One push on an oil relay's cover must work an alarm float and a surge flap deep in the oil, and this rod carries the push 20 mm down through a seal. Measured from the lower face of a bush in the cover, where a spring must bring the rod to rest, a 4 mm O-ring in a 6.5 mm bore lies 5.5 to 7.5 mm up, a button with an M3 thread in its upper 4.5 mm ends 56.5 mm up, and two finger hubs, 5 mm tall with 4.1 mm bores, have their undersides 21.4 and 135.4 mm down and must be held both ways. The rod is fitted from below with the seal in place, passes 5 mm from a magnetic switch, and runs in oil at up to 100 °C and 1 bar; 2,000 a year.

Fitting from below decides the order of features along the rod. The threaded end goes through the O-ring first, then a cone that eases the ring open to 4 mm, then plain shaft. All five clip grooves lie below the seal, at rest and through the stroke, so no sharp edge ever crosses the rubber.

The top groove lies directly under the bush, and its clip stops the return. The other four hold the two hubs from above and below. 

At 4 mm diameter the oil pushes the rod out with only 0.1 × π × 2² = 1.3 N at 1 bar, so little of the finger's force is lost. The length is 194.9 mm, which ends 3 mm below the lower hub.

Stainless 303 turns easily and resists rust. It is also hardly magnetic, so it does not disturb the switch beside it. The rod is sawn from 4 mm bar, turned and tumbled.

The part in OpenSCAD (millimetres):

```openscad
// Test rod. It goes in from below, thin end first, so that no groove passes its seal.
// Drawn upright from its lower end at z = 0; at rest the bush's lower face is at z = 138.4.
// DECK_Z, PORT_Z, BUTTON_Z, ROD_Z and the heights in PIVOTS, FINGERS and ROD_GROOVES are from the axis of the relay's oil pipe.

$fn = 96;
eps = 0.01;

M3 = [3, 0.5];
SPOT = 0.5;  // depth of spot faces
CHAMFER = 0.5;  // broken ends
LEAD_IN = tan(20);  // slope of edges that an O-ring passes, ISO 3601-2
DECK_Z = 128;
FIBRE_SET = 0.9;
PORT_Z = DECK_Z - SPOT + FIBRE_SET;
PORT_HEX = 5;
PORT_DOWN = 10;
PORT_UP = 7;
PORT_TOP = PORT_HEX + PORT_UP;
PIVOTS = [[5, 71], [4, 19], [28.5, -40]];  // alarm float, trip float, flap
ROD_D = 4;
ROD_THREAD = 7;
STROKE = 20;
CLIP_D = 3.2;
CLIP_GROOVE = 0.7;
SEAL_COLLAR = 1;
BUTTON_L = 13.5;
BUTTON_Z = PORT_Z + PORT_TOP + STROKE;
FINGERS = [[PIVOTS[0][1] + 25, -10], [PIVOTS[2][1] + 22, 10]];  // height, turn: alarm just past half stroke, then the flap trips
FINGER_H = 5;
ROD_Z = FINGERS[1][0] - 3;
ROD_L = BUTTON_Z + BUTTON_L - ROD_Z;
ROD_CONE = (ROD_D - M3[0]) / 2 / LEAD_IN;
ROD_GROOVES = [
    PORT_Z - PORT_DOWN - SEAL_COLLAR - CLIP_GROOVE,
    for (f = FINGERS) for (dz = [FINGER_H, -CLIP_GROOVE]) f[0] + dz
];

// An outline of [radius, height] revolved about Z.
module turned(points) {
    rotate_extrude() polygon(points);
}

module make_washer(bore, d, t) {
    difference() {
        cylinder(d = d, h = t);
        translate([0, 0, -eps]) cylinder(d = bore, h = t + 2 * eps);
    }
}

module rod() {
    r = ROD_D / 2;
    end = M3[0] / 2;
    neck = ROD_L - ROD_THREAD - 1;
    difference() {
        turned([
            [0, 0], [r - CHAMFER, 0], [r, CHAMFER], [r, neck - ROD_CONE], [end, neck],
            [end, ROD_L - CHAMFER], [end - CHAMFER, ROD_L], [0, ROD_L]
        ]);
        for (z = ROD_GROOVES)
            translate([0, 0, z - ROD_Z]) make_washer(CLIP_D, 2 * ROD_D, CLIP_GROOVE);
    }
}

rod();
```
